- Job: closes the wiring box of a robot's tool turret and carries the tools on top. 60 a year.
- Box: 100 × 164 mm outside, corners of 5 mm. Datum: its middle across, and its rear edge. M4 threads lie 5 and 95 mm from the rear, 77 mm to each side.
- Two tool clamps stand on it, each with two M4 threads in its underside, 7.2 mm deep: 10 and 28 mm from the rear, 27 mm to each side.
- Two sight mounts have the same threads: 77 mm from the rear, 24 and 52 mm to each side.
- Four laser leads pass 49 mm from the rear, 13 and 63 mm to each side, in grommets for 8 mm holes.
- Load: two recoilless tools of 3 kg each, at any tilt.
- Rain; the box is opened for repair.

The tools weigh 29 N each and don't kick, so a flat plate is enough. I use 4 mm 6061-T6, cut by laser in one pass with all its holes, and anodised. There is nothing to bend or mill.

The outline follows the box, so no edge stands out to catch.

Clamps and sights are screwed on from below. This keeps their screws out of the rain and leaves the top free for hands. Through 4 mm of lid, an M4 × 10 screw reaches 6 mm into the 7.2 mm threads without touching bottom. It also means that the lid is built up on the bench and then closes the box as one unit, held by four screws from above.

The screw holes are 4.5 mm, which lets each clamp line up with its sight before tightening. The four lead holes are 8 mm, to suit the grommets.

Against the rain, the lid lies on the box on non-setting flange sealant, which still lets it come off for repair. The clamps and sights need the same sealant under them, because their screw holes open into the box. The grommets are filled with silicone once their wires are in.

The part in build123d (millimetres):

```python
"""Turret lid. x runs forward from a point 38 mm ahead of the rear edge, y across from the middle; the underside lies at z = 24."""

from math import acos, sin, tan
from build123d import *

HEAD_REAR = -38
HEAD_FRONT = 62
HEAD_Y = 82
HEAD_H = 24
HEAD_LID_T = 4
CLAMP_Y = 38
LASER_Y = 25
X, Y, Z = Vector(1, 0, 0), Vector(0, 1, 0), Vector(0, 0, 1)
CUT = Mode.SUBTRACT
CLEAR = {2: 2.4, 3: 3.4, 4: 4.5, 5: 5.5, 6: 6.6, 8: 9.0}
SIDES = (1, -1)


def grid(us, vs):
    return [(u, v) for u in us for v in vs]


def across(axis):
    """The sketch plane square to an axis: (y, z) for X, (x, z) for Y, (x, y) for Z."""
    return Plane.YZ if axis == X else Plane.XZ if axis == Y else Plane.XY


def on(axis, level, spots=((0, 0),)):
    return [across(axis).from_local_coords(spot) + axis * level for spot in spots]


def facing(point, way):
    """A place at a point, with its z along way."""
    return Plane(point, x_dir=Y if abs(way.X) > 0.9 else X, z_dir=way).location


def outline(*corners):
    """A face through corners (u, v), rounded where a radius follows: (u, v, r)."""
    points, ends, edges = [Vector(*c[:2]) for c in corners], [], []
    for k, (corner, p) in enumerate(zip(corners, points)):
        if len(corner) < 3 or not corner[2]:
            ends.append((p, p))
            continue
        back, ahead = (points[k - 1] - p).normalized(), (points[(k + 1) % len(points)] - p).normalized()
        half, r = acos(back.dot(ahead)) / 2, corner[2]
        ends.append((p + back * (r / tan(half)), p + ahead * (r / tan(half))))
        edges.append(Edge.make_three_point_arc(ends[-1][0], p + (back + ahead).normalized() * (r / sin(half) - r), ends[-1][1]))
    edges += [Edge.make_line(a[1], b[0]) for a, b in zip(ends, ends[1:] + ends[:1]) if (a[1] - b[0]).length > 1e-6]
    face = Face(Wire(edges))
    return face if face.normal_at().Z > 0 else -face


def rect(u0, u1, v0, v1, r=0):
    return outline((u0, v0, r), (u1, v0, r), (u1, v1, r), (u0, v1, r))


def pad(axis, start, end, *sketches, mode=Mode.ADD):
    """Extrudes sketches along an axis."""
    extrude([Pos(axis * start) * (across(axis) * sketch) for sketch in sketches], amount=end - start, dir=axis, mode=mode)


def bore(points, into, *profile):
    """Holes with a profile of (diameter, depth) corners."""
    corners = [(0, 0), *profile] + [(0, profile[-1][1])] * (profile[-1][0] > 0)
    tool = Solid.revolve(Plane.XZ * outline(*[(d / 2, z) for d, z in corners]), 360, Axis.Z)
    add([facing(point, into) * tool for point in points], mode=CUT)


def drill(points, into, d, depth):
    bore(points, into, (d, 0), (d, depth))


HEAD_SCREWS, LASER_LEADS = grid((-33, 57), (-77, 77)), [(11, s * CLAMP_Y + t * LASER_Y) for s in SIDES for t in SIDES]
CLAMP_SCREWS = grid((-28, -10), [-11])
SIGHT_SCREWS = grid([39], (-14, 14))

with BuildPart() as lid:
    pad(Z, HEAD_H, HEAD_H + HEAD_LID_T, rect(HEAD_REAR, HEAD_FRONT, -HEAD_Y, HEAD_Y, 5))
    drill(on(Z, HEAD_H, HEAD_SCREWS), Z, CLEAR[4], HEAD_LID_T)
    drill(on(Z, HEAD_H, [(x, s * (CLAMP_Y + y)) for s in SIDES for x, y in CLAMP_SCREWS + SIGHT_SCREWS]), Z, CLEAR[4], HEAD_LID_T)
    drill(on(Z, HEAD_H, LASER_LEADS), Z, 8, HEAD_LID_T)

result = lid.part
```
